Top member of a front wheel's steering knuckle on a site robot. It joins the kingpin, the wheel's mounting plate and the steering links. Left and right knuckles are mirror images.

Datum: the kingpin's axis, x outboard, y forward.

- Kingpin: 30 mm, welded in. A 48 mm thrust washer bears on the top face around it.
- Mounting plate: upright, from x -33 to -25 and y -72 to 72, welded underneath.
- Gussets: two, upright and 6 mm thick, from the mounting plate out to x 20, centred on y -66 and 66, welded underneath.
- Tie rod joint: M12 bolt at x -45, y -106. Its ball sits 10.5 mm above the top face.
- Actuator pin: 12 mm at x -15, y 100, on the left knuckle only.
- The tie rod pushes or pulls with up to 9.7 kN along x, the actuator with up to 6.3 kN.
- The wheel's rim begins at x 39.5; the hub housing lies 7 mm below.
- Slurry. 200 a year.

All the joints lie at or close to one level, so one flat plate can link them. I laser cut it from 10 mm S235, with an outline drawn taut round the joints.

The tie rod's ball sits 15.5 mm above the plate's middle, so 9.7 kN twists the rear arm with 150 N·m. That governs, not the bending in the plane. The outline broadens quickly from the joint, and 11 mm along it is 58 mm wide, where the twist makes about 87 MPa of shear. At the end of the mounting plate it is some 87 mm wide, and bending there is only 26 MPa.

The plate is symmetrical through its thickness, so turned over it serves the other side. The right one then carries an idle actuator hole. The tie rod's hole is drilled 12.2 mm to locate the bolt. The actuator's is reamed to 12 mm after welding and chamfered at both mouths. The outer edge stops at x 30, clear of the rim.

The part in build123d (millimetres):

```python
"""Knuckle arm. The knuckle's top, with the Ackermann arm behind the kingpin and the actuator's arm ahead of it."""

import math
from build123d import *

FITTED = {6: 6.2, 8: 8.2, 12: 12.2}  # for bolts that locate
LEAD_IN = 0.5
LUG_T = 8
KINGPIN_D = 30
KNUCKLE_T = 10
TIE_ARM = (-45, -106)
STEER_ARM = (-15, 100)
PIN_D = 12


def taut(*rounds):
    """The shape inside a string drawn anticlockwise round circles (x, y, radius)."""
    runs = []
    for (x0, y0, r0), (x1, y1, r1) in zip(rounds, rounds[1:] + rounds[:1]):
        turn = math.atan2(y1 - y0, x1 - x0) - math.acos((r0 - r1) / math.hypot(x1 - x0, y1 - y0))
        out = Vector(math.cos(turn), math.sin(turn))
        runs.append((Vector(x0, y0) + out * r0, Vector(x1, y1) + out * r1))
    with BuildSketch() as shape:
        with BuildLine():
            for (start, end), (onward, _) in zip(runs, runs[1:] + runs[:1]):
                Line(start, end)
                if (onward - end).length > 1e-6:
                    TangentArc(end, onward, tangent=end - start)
        make_face()
    return shape.sketch


def holed_plate(shape, d, thickness, points=((0, 0),)):
    with BuildPart() as plate:
        extrude(shape, thickness)
        with Locations(*points):
            Hole(d / 2)
    return plate.part


def pinned_plate(shape, d, thickness=LUG_T, pins=((0, 0),)):
    """A plate with reamed pin holes, chamfered at both mouths."""
    with BuildPart() as plate:
        add(holed_plate(shape, d, thickness, pins))
        chamfer([e for e in plate.edges().filter_by(GeomType.CIRCLE) if e.is_closed], LEAD_IN)
    return plate.part


with BuildPart() as arm:
    add(pinned_plate(taut((*TIE_ARM, 16), (20, -68, 10), (20, 68, 10), (*STEER_ARM, 18), (-34, 72, 10)), PIN_D, KNUCKLE_T, [STEER_ARM]))
    Hole(KINGPIN_D / 2)
    with Locations(TIE_ARM):
        Hole(FITTED[12] / 2)

result = arm.part
```
